- Datum: the axis of a robot's square steel spine (30 mm across); x forward, z 0 at the rib's seat.
- Job: stiffens the thin ABS chest cover just above the waist and ties it to the spine.
- Cover: the chest is fixed to the rib for good. The back cover closes behind it, from about x 22 to the rear, and must come off freely.
- Both covers' inside at this height: a rounded oval, about x -37 to 117 and 92 mm to each side, changing slightly with height.
- Seat: a steel lug under the rib, ahead of the spine, with M5 threads at (31, 10) and (55, -10); screws from above.
- The chest with its rib goes on from the front, past the spine.
- Behind the spine, cables and a long straight driver need a passage 60 mm wide.
- Load: 75 N from a hand on the torso.
- Needed: 300 a year, indoors.

The rib must bond to an ABS shell, so it is ABS too: the same adhesive holds both, and they grow alike with warmth. Its outline is an irregular oval in one plane, which a router cuts from 8 mm plate without a mould. A laser would melt and char ABS this thick, and the fumes contain hydrogen cyanide. The two 5.5 mm screw holes are drilled.

The edge follows the covers' inside less 0.18 mm for glue. The oval changes with height, so the outline is the smaller of the sections at the plate's two faces, and the straight-cut edge fits under the shell. For the back cover the edge is drawn in by a further 1 mm, square to itself, all the way from x 24 to the rear. That leaves the cover about 1.2 mm of play, and a formed cover can vary by 0.5 mm. An outline merely cut by its own copy, moved 1 mm forward, would leave only 0.18 mm at the sides near x 22, where the cover could rub. The step lies 2 mm ahead of the back cover, so the radius that a 4 mm cutter leaves in its corner ends before the cover begins. It costs the chest's glue line at most 2 mm on each side.

A slot open to the rear lets the rib slide past the spine from the front. It is 32 mm wide, and its front end lies at x 16. A 30 mm welded tube may measure 30.5 mm, and paint adds some 0.15 mm, so nearly 0.7 mm stays free on each side. A slot of 30.36 mm, with 0.18 mm of play on each side of a true 30 mm, could be 0.3 mm too narrow. The screws place the rib, not the slot. A cutter of 4 mm at most keeps the slot's rounded corners clear of the spine. Behind the spine the slot widens to 68 mm for cables and driver. There is also a 44 mm hole on each side.

The model, in build123d:

```python
"""Waist rib."""

import functools
import math
from bisect import bisect
from itertools import accumulate
from build123d import *

WALL = 3
BOND = 0.18
LAP = 1
BODY = [  # height, back, widest line, front, half width, fullness behind and ahead (2 is an ellipse), per cent by which the chest's edges stand out, lean
    (-20, -260, -20, 262, 258, 2, 2, 0, 0), (150, -267, -20, 269, 266, 2, 2, 0, 0), (300, -259, -20, 260, 257, 2, 2, 0, 0), (450, -237, -20, 236, 234, 2, 2, 0, 0),
    (600, -204, -20, 203, 200, 2, 2, 0, 0), (750, -159, -20, 161, 158, 2, 2, 0, 0), (850, -120, -20, 124, 123, 2, 2, 0, 0), (910, -97, -20, 100, 103, 2, 2, 0, 0),
    (960, -86, -20, 83, 95, 2, 2, 0, 0), (1010, -86, -24, 74, 95, 2.1, 2, 2, 0), (1060, -103, -30, 76, 106, 2.2, 2, 6, 0), (1115, -128, -35, 86, 120, 2.4, 2, 8, 2),
    (1170, -145, -41, 91, 129, 2.6, 2.1, 8, 4), (1210, -149, -45, 77, 131, 2.7, 2.3, 5, 6), (1240, -147, -49, 53, 131, 2.6, 2.5, 2, 6), (1262, -141, -51, 29, 126, 2.4, 2.4, 0, 6),
    (1277, -134, -52, 12, 106, 2.2, 2.2, 0, 6), (1293, -124, -54, -5, 72, 2, 2, 0, 6), (1306, -113, -55, -14, 50, 2, 2, 0, 6), (1320, -108, -57, -17, 45, 2, 2, 0, 6),
    (1350, -107, -60, -17, 44, 2, 2, 0, 0)]
SHOULDER_X, SHOULDER_Z = -46, 1216
WAIST = -232
BIB = [(110, WAIST), (84, WAIST), (52, -268), (0, -326)]  # y, z of the chest cover's lower edge, from the shoulders
CLEAR = {3: 3.4, 4: 4.5, 5: 5.5, 6: 6.6, 8: 9}  # clearance holes
RIB = 8
SPINE = 30
RIBS_Z = (1006, 1156)
SLOT = 32  # passes a welded tube at its widest, with its paint
RIB_BAY = 68
STEP_X = 24  # just ahead of the back cover; from here to the rear the edge is drawn in by LAP
RIB_HOLES = [(SPINE / 2 + 16, 10), (SPINE / 2 + 40, -10)]


def faired(rows, count, sizes):
    """Rows at even steps along a fair curve through the given ones; the first so many sizes of a row measure the step."""
    steps = [math.dist(a[:sizes], b[:sizes]) for a, b in zip(rows, rows[1:])]
    rates = [[(v - u) / h for u, v in zip(a, b)] for a, b, h in zip(rows, rows[1:], steps)]
    slopes = [rates[0], *rates]
    for _ in range(20):
        inner = [[(g * (3 * p - m) + h * (3 * q - n)) / (2 * (g + h)) for p, q, m, n in zip(*rates[k:k + 2], slopes[k], slopes[k + 2])] for k, (h, g) in enumerate(zip(steps, steps[1:]))]
        slopes = [[(3 * p - m) / 2 for p, m in zip(rates[0], inner[0])], *inner, [(3 * p - m) / 2 for p, m in zip(rates[-1], inner[-1])]]
    run, out = [0, *accumulate(steps)], []
    for i in range(count):
        s = run[-1] * i / (count - 1)
        k = min(bisect(run, s), len(steps)) - 1
        t, h = (s - run[k]) / steps[k], steps[k]
        out.append([(1 + 2 * t) * (1 - t) ** 2 * a + t * (1 - t) ** 2 * h * p + t * t * (3 - 2 * t) * b + t * t * (t - 1) * h * q for a, b, p, q in zip(rows[k], rows[k + 1], slopes[k], slopes[k + 1])])
    return out


def level_ring(z, back, widest, front, half, full_back=2, full_front=2, edge=0, lean=0, count=40):
    """Points round a level section, clockwise from the front."""
    points = []
    for k in range(count):
        turn = 2 * math.pi * k / count
        c, s = math.cos(turn), math.sin(turn)
        depth, full = (front - widest, full_front) if c > 0 else (widest - back, full_back)
        crease = 1 + edge / 100 * math.exp(-((math.degrees(math.acos(c)) - 34) / 16) ** 2)
        r = (abs(c) ** full + abs(s) ** full) ** (-1 / full) * crease
        points.append(Vector(widest + depth * r * c, -half * r * s, z + depth * r * c * math.tan(math.radians(lean))))
    return points


def inset(rings, depth):
    """The rings' points, each moved inward square to the surface."""
    def rise(column, i):
        if 0 < i < len(column) - 1:
            return column[i + 1] - column[i - 1]
        return column[1] - column[0] if i == 0 else column[-1] - column[-2]
    columns = list(zip(*rings))
    return [[p + (ring[(j + 1) % len(ring)] - ring[j - 1]).cross(rise(columns[j], i)).normalized() * depth for j, p in enumerate(ring)] for i, ring in enumerate(rings)]


def lofted(rings):
    """The solid through rings that lie one above the other, with level ends."""
    rings = [[Vector(p.X, p.Y, ring[0].Z) for p in ring] if i in (0, len(rings) - 1) else ring for i, ring in enumerate(rings)]
    return Solid.make_loft([Wire([Edge.make_spline(ring, periodic=True, parameters=list(range(len(ring) + 1)))]) for ring in rings])


@functools.cache
def body_rings(depth):
    return inset([level_ring(*row) for row in faired(BODY, 110, 5)], depth)


@functools.cache
def torso_body(depth=0.0):
    return lofted([ring for ring in body_rings(depth) if ring[0].Z > SHOULDER_Z + BIB[-1][1] - 30])


def covers_inside(level, play=0.0):
    """The covers' inside at that height, less glue and play, about the spine's axis."""
    return Face(Wire((torso_body(WALL + BOND + play) & Face(Plane.XY.offset(level))).edges())).moved(Pos(-SHOULDER_X, 0, -level))


def rib_holes(way):
    return [(x, way * y) for x, y in RIB_HOLES]


def holes(spots, d):
    """Cuts round holes in the sketch that is being drawn."""
    add([Pos(*spot) * Circle(d / 2, mode=Mode.PRIVATE) for spot in spots], mode=Mode.SUBTRACT)


z = RIBS_Z[0]
way = 1
windows = [([(28, 54), (28, -54)], 44)]

with BuildPart() as rib:
    with BuildSketch():
        add(covers_inside(z))
        add(covers_inside(z + RIB), mode=Mode.INTERSECT)
        with BuildSketch(mode=Mode.SUBTRACT):  # the back cover has play on the edge
            with Locations((STEP_X, 0)):
                Rectangle(200, 200, align=(Align.MAX, Align.CENTER))
            add(covers_inside(z, LAP), mode=Mode.SUBTRACT)
        for x, width in ((SLOT / 2, SLOT), (-SPINE / 2, RIB_BAY)):
            with Locations((x, 0)):
                Rectangle(200, width, align=(Align.MAX, Align.CENTER), mode=Mode.SUBTRACT)
        holes(rib_holes(way), CLEAR[5])
        for spots, d in windows:
            holes(spots, d)
    extrude(amount=RIB)

result = rib.part
```
